The white helmet of an exhibition robot is made in three shares, bonded and painted as one. Yours is the upper rear share, and it also carries the whole helmet on the head's frame.

Measure from the tilt axis on the head's middle plane. The front share meets yours on an upright plane 5 mm ahead of the axis; the nape share meets it on a level plane 131 mm above. Both will copy whatever locating features you choose. The given outside surface is 176 mm wide, reaches 95 mm back, and closes in a dome at 275 mm.

The frame offers a flat upright flange, 3 mm thick, 65 mm behind the axis, with two M3 threads right through it 139 mm up, 8 mm either side of the middle. The screws must go in from behind.

The helmet nods 17° each way and must survive handling when it is taken off. Two prints may differ by a few tenths of a millimetre. 12 a year.

A double-curved shell at 12 a year suits resin printing: no tool, and a surface that fills and paints well. The wall is 2.5 mm.

A 2.5 mm edge is too narrow to bond reliably, so the shell turns inward along both seams as a flange 3 mm thick, reaching 15 mm in from the outside. Four pegs, 7 mm across and 3 mm long, stand on the front seam: two low at the sides and two near the crown. Two holes in the lower flange take the nape's pegs. They are 7.7 mm across, since 0.7 mm of play takes up the scatter between prints; filler hides what remains.

Two 11 mm bosses run from the shell to the frame's flange. Each has a 3.4 mm hole, opened to 6.5 mm from 16 mm behind the flange, so an M3 × 20 screw clamps 16 mm of resin and its head sits below the surface.

The model, in FreeCAD:

```python
"""Helmet back."""

import math
import FreeCAD as App
import Part
from FreeCAD import Vector

SIDES = (-1, 1)  # right, left
PX = Vector(1, 0, 0)
NX = Vector(-1, 0, 0)
PZ = Vector(0, 0, 1)
WALL = 2.5
SEAM_FLANGE = (15, 3)
STOUT_PEG = (7, 3)
PEG_PLAY = 0.7  # takes up the scatter between two prints
CLEAR = {2.5: 2.9, 3: 3.4, 4: 4.5, 5: 5.5, 6: 6.6, 8: 9, 10: 11}
HELMET = [(30, -60, 100, 66, 2.3), (72, -68, 116, 72, 2.2), (100, -81, 130, 80, 2.1), (132, -92, 141, 86, 2.05), (275, -95, 146, 88, 2)]
HELMET_DOME, HELMET_SEAMS = 113, (5, 131)  # x, z
NAPE_PEGS, CROWN_PEGS = [(-73, 34), (30, 77)], [(76, 185), (25, 261)]  # x, y on the level seam and y, z on the upright one
HEAD_PLATE_X = (-65, 95)
HELMET_SCREWS = [(-8, 139), (8, 139)]


def rod(at, way, d, length):
    return Part.makeCylinder(d / 2, length, Vector(*at), way)


def block(x0, x1, y0, y1, z0, z1):
    return Part.makeBox(x1 - x0, y1 - y0, z1 - z0, Vector(x0, y0, z0))


def spline(points, first, last):
    """A cubic spline through points at even parameters, with the given end derivatives."""
    n = len(points) - 1
    rows = [(0, points[0] + first * (1 / 3))]
    for k in range(1, n):
        a = 1 / 4 if k == 1 else 1 / 6
        c = 1 / 4 if k == n - 1 else 1 / 6
        ratio, rest = rows[-1]
        pivot = 1 - a - c - a * ratio
        rows.append((c / pivot, (points[k] - rest * a) * (1 / pivot)))
    poles = [points[-1], points[-1] - last * (1 / 3)]
    for ratio, rest in reversed(rows):
        poles.append(rest - poles[-1] * ratio)
    poles.append(points[0])
    poles.reverse()
    curve = Part.BSplineCurve()
    curve.buildFromPolesMultsKnots(poles, [4] + [1] * (n - 1) + [4], [float(k) for k in range(n + 1)], False, 3)
    return curve.toShape()


def section(z, low, high, half, n):
    """A superellipse across Z: n is 2 for an ellipse, 3 for a full one."""
    edges = []
    for way in SIDES:
        fine = []
        for k in range(401):
            t = k * math.pi / 400
            rise = abs(math.sin(t)) ** (2 / n) if 0 < k < 400 else 0
            y = -half * math.copysign(abs(math.cos(t)) ** (2 / n), math.cos(t))
            fine.append(Vector((low + high + way * (high - low) * rise) / 2, y, z))
        run = [0]
        for a, b in zip(fine, fine[1:]):
            run.append(run[-1] + (b - a).Length)
        points, i = [fine[0]], 0
        for k in range(1, 12):
            s = run[-1] * k / 12
            while run[i + 1] <= s:
                i += 1
            points.append(fine[i] + (fine[i + 1] - fine[i]) * ((s - run[i]) / (run[i + 1] - run[i])))
        points.append(fine[-1])
        pull = way * run[-1] / 12
        edges.append(spline(points, Vector(pull, 0, 0), Vector(-pull, 0, 0)))
    return Part.Wire(edges)


def even(rows):
    """Rows at even steps, on curves that pass through the given ones and never overshoot them."""
    steps = [math.hypot(b[0] - a[0], max(abs(v - u) for u, v in zip(a[1:4], b[1:4]))) for a, b in zip(rows, rows[1:])]
    rates = [[(v - u) / h for u, v in zip(a, b)] for a, b, h in zip(rows, rows[1:], steps)]
    slopes = [rates[0], *([2 * p * q / (p + q) if p * q > 0 else 0 for p, q in zip(a, b)] for a, b in zip(rates, rates[1:])), rates[-1]]
    out, count = [], min(5 * len(rows) // 2, 24)
    for i in range(count):
        s, k = i * sum(steps) / (count - 1), 0
        while k < len(steps) - 1 and s > steps[k]:
            s, k = s - steps[k], k + 1
        t, h = s / steps[k], steps[k]
        out.append([(1 + 2 * t) * (1 - t) ** 2 * a + t * (1 - t) ** 2 * h * p + t * t * (3 - 2 * t) * b + t * t * (t - 1) * h * q for a, b, p, q in zip(rows[k], rows[k + 1], slopes[k], slopes[k + 1])])
    return out


def body(rows, wall=0.0, domes=(0, 0)):
    """A smooth solid through rows (z, low, high, half width, fullness), with a dome of that depth inside either end.
    With wall: the room inside, which runs past an open end."""
    def slope(k, i):
        a, b = given[max(k - 1, 0)], given[min(k + 1, len(given) - 1)]
        return math.hypot(1, (b[i] - a[i]) / (b[0] - a[0]))
    given = rows
    rows = [(r[0], r[1] + wall * slope(k, 1), r[2] - wall * slope(k, 2), r[3] - wall * slope(k, 3), r[4]) for k, r in enumerate(given)]
    for way, depth in zip((1, -1), domes):
        (z, low, high, half, n), *rest = rows[::way]
        mid, end = (low + high) / 2, [(z - way * bool(wall), low, high, half, n)]
        if depth:
            end = [(z + way * (wall + (depth - wall) * (1 - math.sqrt(1 - f * f))), mid + (low - mid) * f, mid + (high - mid) * f, half * f, n) for f in (0.1, 0.25, 0.4, 0.55, 0.7, 0.8, 0.9, 0.96, 1)]
        rows = (end + rest)[::way]
    return Part.makeLoft([section(*r) for r in even(rows)], True, False, False, 8)


(wide, thick), (seam_x, seam_z) = SEAM_FLANGE, HELMET_SEAMS
domes = (0, HELMET_DOME)

# the shell behind the upright seam and above the level one, with a flange along both
part = body(HELMET, domes=domes).common(block(-100, seam_x, -100, 100, seam_z, 300))
part = part.cut(body(HELMET, WALL, domes).common(block(-100, seam_x - thick, -100, 100, seam_z + thick, 300)))
part = part.cut(body(HELMET, wide, domes))

# screw bosses
room = body(HELMET, 1, domes)
part = part.multiFuse([rod((HEAD_PLATE_X[0], y, z), NX, 11, 40).common(room) for y, z in HELMET_SCREWS])
for y, z in HELMET_SCREWS:
    part = part.cut(rod((HEAD_PLATE_X[0], y, z), NX, CLEAR[3], 40))
    part = part.cut(rod((HEAD_PLATE_X[0] - 16, y, z), NX, 6.5, 30))

# pegs on the upright seam, sockets in the level one
d, long = STOUT_PEG
for s in SIDES:
    for y, z in CROWN_PEGS:
        peg = rod((seam_x - 1, s * y, z), PX, d, long + 0.4)
        tip = Part.makeCone(d / 2, d / 2 - 0.6, 0.6, Vector(seam_x + long - 0.6, s * y, z), PX)
        part = part.fuse(peg.fuse(tip))
    x, y = NAPE_PEGS[0]
    part = part.cut(rod((x, s * y, seam_z - 1), PZ, d + PEG_PLAY, long + 1.5))

result = part.removeSplitter()
Part.show(result)
```
